The gripper of an underwater vehicle is a large ring that a small motor turns quickly against end stops. I need the motor's gear.

It meshes with an aluminium ring gear: module 2.5, 140 teeth, 20° pressure angle, profile shift −0.3, 6.35 mm wide. The centres are 192.5 mm apart, for a ratio of 10:1. The motor's hub is 20 mm across, with a 5 mm spigot and two M3 threads, 6 mm to each side of the axis. The ring gear lies between 1.7 and 8.1 mm from the hub's face.

The motor gives 0.5 N m and 600 rpm, in both directions. The ring meets its stops at speed, and the shock should spare the aluminium teeth and the motor. There is no grease, only water with some grit. One a year.

A ratio of 10:1 to 140 teeth means 14 teeth, on a 35 mm pitch circle. With so few, standard teeth would be undercut at the root. A profile shift of +0.3 avoids that, and since the ring has −0.3, the centre distance stays at 192.5 mm.

For the shock I choose polyurethane. It gives at the stops, runs in water without grease and spares the ring's aluminium teeth. The blank is turned from cast rod, then drilled and hobbed; a mould would not pay for one piece.

The motor's 0.5 N m puts 29 N on the teeth, about 6 MPa at the root over the ring's 6.35 mm. The pinion is 10 mm wide, so it covers the ring by at least 1.7 mm on each side.

The 5 mm bore centres it on the spigot. Two 3.4 mm holes take the M3 screws, which carry the torque with 42 N each, so there is no key to work loose in soft material.

The part in build123d (millimetres):

```python
"""Pinion."""

from math import acos, cos, degrees, pi, radians, sin, tan
from build123d import *

CLEARANCE = {3: 3.4, 4: 4.5, 5: 5.5, 6: 6.6}  # ISO 273 medium
MODULE = 2.5
PINION_TEETH = 14
SHIFT = 0.3
BACKLASH = 0.2
MOTOR_HUB_HOLES = [(-6, 0), (6, 0)]
PINION_T = 10
PINION_BORE = 5


def polar(radius, angle):
    return (radius * cos(radians(angle)), radius * sin(radians(angle)))


def holes(spots, diameter, on=Plane.XY, depth=None):
    """Right through, or to a depth below the plane."""
    with Locations(on), Locations(*spots):
        if depth:
            Cylinder(diameter / 2, depth, align=(Align.CENTER, Align.CENTER, Align.MAX), mode=Mode.SUBTRACT)
        else:
            Hole(diameter / 2)


def gear(teeth, shift):
    """A 20 degree involute outline, with a tooth on x."""
    pitch, involute = MODULE * teeth / 2, lambda angle: tan(angle) - angle
    base, tip, root = pitch * cos(radians(20)), pitch + MODULE * (1 + shift), pitch - MODULE * (1.25 - shift)
    half = (MODULE * (pi / 2 + 2 * shift * tan(radians(20))) - BACKLASH) / (2 * pitch) + involute(radians(20))
    flank = lambda radius, turn, side: polar(radius, turn + side * degrees(half - involute(acos(min(base / radius, 1)))))
    start, edges = max(base, root), []
    for turn in (360 / teeth * k for k in range(teeth)):
        for side in (-1, 1):
            edges.append(Edge.make_three_point_arc(*[flank(r, turn, side) for r in (start, (start + tip) / 2, tip)]))
            if start > root:
                edges.append(Edge.make_line(flank(root, turn, side), flank(start, turn, side)))
        edges.append(Edge.make_line(flank(tip, turn, -1), flank(tip, turn, 1)))
        edges.append(Edge.make_line(flank(root, turn, 1), flank(root, turn + 360 / teeth, -1)))
    with BuildSketch() as face:
        add(Face(Wire(edges)))
    return face.sketch


with BuildPart() as pinion:  # polyurethane spares teeth and motor the shock of fast closing
    extrude(gear(PINION_TEETH, SHIFT), -PINION_T)
    holes([(0, 0)], PINION_BORE)
    holes(MOTOR_HUB_HOLES, CLEARANCE[3])

result = pinion.part
```
